A drone has a service port in its side wall, used a few times a year. It needs a cover that keeps out dust and grass, opens with a fingernail and can't get lost.

Measured from the middle of the opening's lower edge, on the wall's outer face:
- Opening: 11.4 mm high, 14.6 mm wide at the bottom and 13.4 mm at the top.
- Wall: up to 1.9 mm thick, flat outside over 27 x 13 mm.
- A slot beside the opening, centred 10.3 mm to the left, runs from the lower edge to about 5.9 mm up. It narrows from 2.8 to 2.2 mm.
- Behind the opening a circuit board begins 3.6 mm in; behind the slot 13 mm are free.
- Outdoor use, dry.
- 30,000 a year.

The cover has to bend each time it opens and still grip, so it is one moulding in soft TPE. A 1 mm plate with bevelled edges covers opening and slot together.

Behind it a hollow plug follows the opening's taper. It is 3.2 mm deep, which stays clear of the board. Two lips, 5 mm long, reach about 0.5 mm behind the wall at 1.9 mm depth. Because the plug is hollow, its sides give as the lips pass, and the soft lips also strip off the mould's core without a slide.

A strap 2 mm thick and 11 mm long goes through the slot. Its 3.4 mm barb catches behind the 2.2 to 2.8 mm gap, and about 6.5 mm of free length lets the flap be pulled out and turned aside. Unlike the lips, the barb can't strip from the mould: it is solid and nearly twice as thick as the 1.8 mm neck in front of it, so the strap would tear first. The mould needs two small slides there, which meet on the strap's middle and part along the flap's height. A ridge 1.6 mm proud along the lower edge gives the nail a hold.

The part in CadQuery (millimetres):

```python
"""Port flap. Lies with its outer face up, its lower edge along x. A nail lifts it by the ridge; its lips snap behind the wall, and its barbed strap keeps it."""

import math
import cadquery as cq

DRAFT, SHUT_OFF = 1, 3  # degrees; the opening's sides lean by SHUT_OFF, and the plug's sides follow them
PORT_W, PORT_H, FLAP_W, FLAP_H, FLAP_T, FLAP_GRIP = 14, 11, 27, 13, 1, 2.6
FLAP_CATCH, FLAP_LIP, STRAP, STRAP_D, STRAP_L = 1.9, 0.5, (-10.3, 4.2), 1.8, 11


def plate(w, l, r, x=0, y=0, z=0):
    """A level rectangle with round corners."""
    outline = cq.Sketch().rect(w, l).vertices().fillet(r)
    return cq.Workplane("XY", origin=(x, y, z)).placeSketch(outline)


def span(w, y0, y1, r, z):
    return plate(w, y1 - y0, r, 0, (y0 + y1) / 2, z)


def post(d, z0, z1, draft=DRAFT, at=(0, 0)):
    """A round post of diameter d at z0, which narrows toward z1; a negative draft widens it."""
    high = abs(z1 - z0)
    cone = cq.Solid.makeCone(
        d / 2, d / 2 - high * math.tan(math.radians(draft)), high, cq.Vector(*at, z0), cq.Vector(0, 0, z1 - z0)
    )
    return cq.Workplane(obj=cone)


middle, side, deep = PORT_H / 2 + 0.5, PORT_W / 2, FLAP_CATCH + 1.3

flap = span(FLAP_W, 0, FLAP_H, 2, 0).extrude(FLAP_T, taper=25)
flap = flap.union(span(FLAP_W - 3, 0.5, 2, 0.6, FLAP_T).extrude(FLAP_GRIP - FLAP_T, taper=5))

stopper = (
    cq.Sketch()
    .trapezoid(PORT_W - 0.1 + (PORT_H - 0.8) * math.tan(math.radians(SHUT_OFF)), PORT_H - 0.8, 90 - SHUT_OFF)
    .vertices()
    .fillet(1)
)
flap = flap.union(cq.Workplane("XY", origin=(0, middle, 0)).placeSketch(stopper).extrude(-deep, taper=DRAFT))

lip = (
    cq.Workplane("XZ", origin=(0, middle + 1, 0))
    .polyline([
        (side - 1, -FLAP_CATCH),
        (side - 1, -deep),
        (side - 0.3, -deep),
        (side + FLAP_LIP, -FLAP_CATCH - 0.3),
        (side + FLAP_LIP, -FLAP_CATCH),
    ])
    .close()
    .extrude(2.5, both=True)
)
flap = flap.union(lip).union(lip.mirror("YZ"))

flap = flap.cut(plate(PORT_W - 2.8, PORT_H - 3.5, 0.5, 0, middle).extrude(-4, taper=-2))
flap = flap.union(post(STRAP_D + 0.2, 0, -STRAP_L, 0.55, STRAP))
flap = flap.union(post(STRAP_D + 1.6, 2.6 - STRAP_L, -STRAP_L - 0.2, 20, STRAP))

result = flap
```
